- Closes the battery bay in the back of a children's toy. Only a tool may open it, and its screw must stay with it.
- Datum: centre of the bay, on the flat outer face round it; x across, y up.
- Bay: 53.2 × 15 mm at its floor; its draft opens it to 53.8 × 15.6 mm at the face. The cell in it, 14.5 mm across and 21 g, comes to 1.95 mm below the face and must not rattle. A 24 × 8 × 3 mm foam pad is available.
- Upper rim: 1.5 mm thick, with free room beneath it at x = ±12.5 to ±19.5, up to y = 10.5.
- Screw: thread 2.6 mm, waist 1.9 mm over the first 7 mm, at x = 0, y = −13.
- Free face: x = ±29, down to y = −10 with a narrow tongue round the screw. A raised housing begins at y = 10.0.
- Drops and prising fingers; 100,000 a year.

One screw is the least that meets the tool rule, so the opposite edge has to hold itself. Two tabs, 6 mm wide at x = ±16, hook under the upper rim. The door is laid on 1.6 mm low and slid up; the tabs then reach 1.1 mm under the rim, whose edge the bay's draft sets back by 0.26 mm, with 0.15 mm of play in thickness.

The plate is 1.6 mm ABS, 57 mm wide, with a tongue that runs down to the screw. The screw's hole is 2.3 mm: the 1.9 mm waist turns freely in it, but the 2.6 mm thread can't fall back through.

The part is injection moulded. A hook under a plate would normally need a slide in the mould. Instead the plate is notched 8 mm wide above each tab, so the upper mould half reaches down through the notch and forms the tab's top.

The flat inner face takes the foam pad, squeezed from 3 to 1.95 mm against the cell.

The part in build123d (millimetres):

```python
"""Battery door. The origin lies on the flat outer face, 21 mm above the centre of the bay; x across, y up, z outward."""

import math
from build123d import *

WALL = 1.5  # shells of head, torso and limbs
PLAY = 0.2  # between moulded pieces that move
CELL_Y = -21
CELL_D = 14.5
CELL_L = 52
CELL_BAY = [(x * (CELL_L / 2 + 0.6), CELL_Y + y * (CELL_D / 2 + 0.25)) for x, y in ((-1, -1), (1, -1), (1, 1), (-1, 1))]
DOOR = 1.6
DOOR_SCREW = -34
DOOR_TAB = 16
DOOR_SLIDE = 1.6
CAPTIVE = (12, 7, 1.9, 2.3)  # the door's screw: length, length and diameter of its waist, and the hole that its thread can't fall through
DOOR_EDGE = [(28.5, -12.3), (28.5, -29.3), (27.2, -30.6), (4.6, -30.6), (3.7, -36), (2, -37.6)]


def both(side):
    """An outline that is symmetric about x = 0, from its right side."""
    return [*side, *((-x, y) for x, y in reversed(side) if x)]


def normals(points):
    """The inward normal of each side of a closed outline."""
    sides = list(zip(points, [*points[1:], points[0]]))
    way = math.copysign(1, sum(a[0] * b[1] - b[0] * a[1] for a, b in sides))
    return [(way * (a[1] - b[1]) / math.dist(a, b), way * (b[0] - a[0]) / math.dist(a, b)) for a, b in sides]


def inset(points, gap):
    """A closed outline with its sides moved inward, all by one gap or each by its own."""
    ways, gaps, out = normals(points), gap if isinstance(gap, list) else [gap] * len(points), []
    for i, (u, v) in enumerate(points):
        mean, skew = (Vector(*ways[i]) + Vector(*ways[i - 1])) / 2, (Vector(*ways[i]) - Vector(*ways[i - 1])) / 2
        move = mean * ((gaps[i] + gaps[i - 1]) / 2 / mean.dot(mean)) + skew * ((gaps[i] - gaps[i - 1]) / 2 / (skew.dot(skew) + 0.02))
        out.append((u + move.X, v + move.Y))
    return out


def outline(points, corners=None, rise=None):
    """A closed wire: straight between neighbouring corners, curved through the points between. rise: the way in which curves leave the first and the last point."""
    points, count = [Vector(p) for p in points], len(points)
    corners, edges = list(range(count)) if corners is None else sorted(c % count for c in corners), []
    for a, b in zip(corners, [*corners[1:], corners[0] + count]):
        run = [points[i % count] for i in range(a, b + 1)]
        if len(run) == 2:
            edges.append(Edge.make_line(*run))
            continue
        start = rise[0] * (run[1] - run[0]).length if rise and a == 0 else (run[1] * 4 - run[0] * 3 - run[2]) / 2
        end = -rise[1] * (run[-1] - run[-2]).length if rise and b == count - 1 else (run[-1] * 3 - run[-2] * 4 + run[-3]) / 2
        edges.append(Edge.make_spline(run, [start, end], parameters=list(range(len(run))), scale=False))
    return Wire(edges)


def pad(points, z0, z1, draft=1.0, at=None, corners=None):
    """A prism that narrows toward +z by draft (widens, if negative), with its outline true at z = at."""
    at = z0 if at is None else at
    return Solid.make_loft([outline([(*p, z) for p in inset(points, (z - at) * math.tan(math.radians(draft)))], corners) for z in (z0, z1)], True)


def box(x0, x1, y0, y1):
    """The outline of a rectangle."""
    return [(x0, y0), (x1, y0), (x1, y1), (x0, y1)]


def post(x, y, d, z0, z1, draft=0.0):
    """A round post or pin of diameter d at z0 that narrows toward z1 by draft (widens, if negative)."""
    plane, end = Plane((x, y, z0), z_dir=(0, 0, z1 - z0)), d / 2 - abs(z1 - z0) * math.tan(math.radians(draft))
    return Solid.make_cone(d / 2, end, abs(z1 - z0), plane) if draft else Solid.make_cylinder(d / 2, abs(z1 - z0), plane)


edge, under = CELL_BAY[2][1] - PLAY, -WALL - 0.15
with BuildPart() as door:
    add(pad(both(DOOR_EDGE), 0, DOOR, 5))
    for x in (DOOR_TAB, -DOOR_TAB):  # tabs that slide under the hatch's rim
        add(pad(box(x - 4, x + 4, edge, edge + 3), -1, DOOR + 1, 0), mode=Mode.SUBTRACT)
        add([pad(box(x - 3, x + 3, edge - 1.4, edge), under, 0, 0), pad(box(x - 3, x + 3, edge - 1.4, edge + DOOR_SLIDE), under - 1.2, under, 0)])
    add(post(0, DOOR_SCREW, CAPTIVE[3], 0, DOOR), mode=Mode.SUBTRACT)

result = door.part
```
